- A drone's flight controller rides on four gel mounts so that rotor vibration doesn't reach its motion sensors. Alone it is too light for them. This part must bring the moving mass to about 20 Hz.
- Board: 110 × 54 mm, about 25 g, with four M3 holes at ±50 and ±22 mm from its middle.
- Mounts: 8 mm across, 0.4 N/mm each, one under each hole. Their M3 studs stand up 8 mm and must also pass the board (1.6 mm), a 0.5 mm nylon washer between this part and the board, and a 3.8 mm nut.
- Vibration to keep out: 40 Hz and above.
- Inside a sealed case with no spare room beyond the board's edges.
- One per drone, 5,000 a year.

Four mounts make 1.6 N/mm. For 20 Hz they need about 100 g on them, and the board brings 25 g, so this part is simply some 75 g of metal in the right place.

It takes the board's own outline, 110 × 54 mm, and its four holes. The weight then lies evenly on the mounts and doesn't make the board rock. In stainless steel, 1.5 mm thick, it weighs 70 g, and with the board it swings at about 20.7 Hz. That weakens the vibration but doesn't shut it out: a little over a third still gets through at 40 Hz, and about a tenth at 80 Hz.

Aluminium of the same weight would be 4.4 mm thick. The 8 mm studs have only 2.1 mm left after board, washer and nut, so it wouldn't fit.

The nylon washers hold the board 0.5 mm off the steel, so that it doesn't short. No part or solder pin may stand out that far from the board's underside.

The holes are 3.2 mm, close on the M3 studs. The plate is blanked and pierced in one stroke, tumbled to take off the burrs, and passivated.

The model, in FreeCAD:

```python
"""Damper plate."""

import FreeCAD as App
import Part
from FreeCAD import Vector

BOTH = (-1, 1)


def four(x, y, centre=(0, 0)):
    return [(centre[0] + i * x, centre[1] + j * y) for i in BOTH for j in BOTH]


CONTROLLER_SIZE = (110, 54)
CONTROLLER_HOLES = four(50, 22)
DAMPER_PLATE = 1.5
size = CONTROLLER_SIZE
holes = CONTROLLER_HOLES
thickness = DAMPER_PLATE

board = Part.makeBox(size[0], size[1], thickness, Vector(-size[0] / 2, -size[1] / 2, 0))
corners = [e for e in board.Edges if e.BoundBox.ZLength > thickness / 2]
board = board.makeFillet(3, corners)
board = board.cut([Part.makeCylinder(1.6, thickness + 2, Vector(x, y, -1)) for x, y in holes])

result = board
Part.show(result)
```
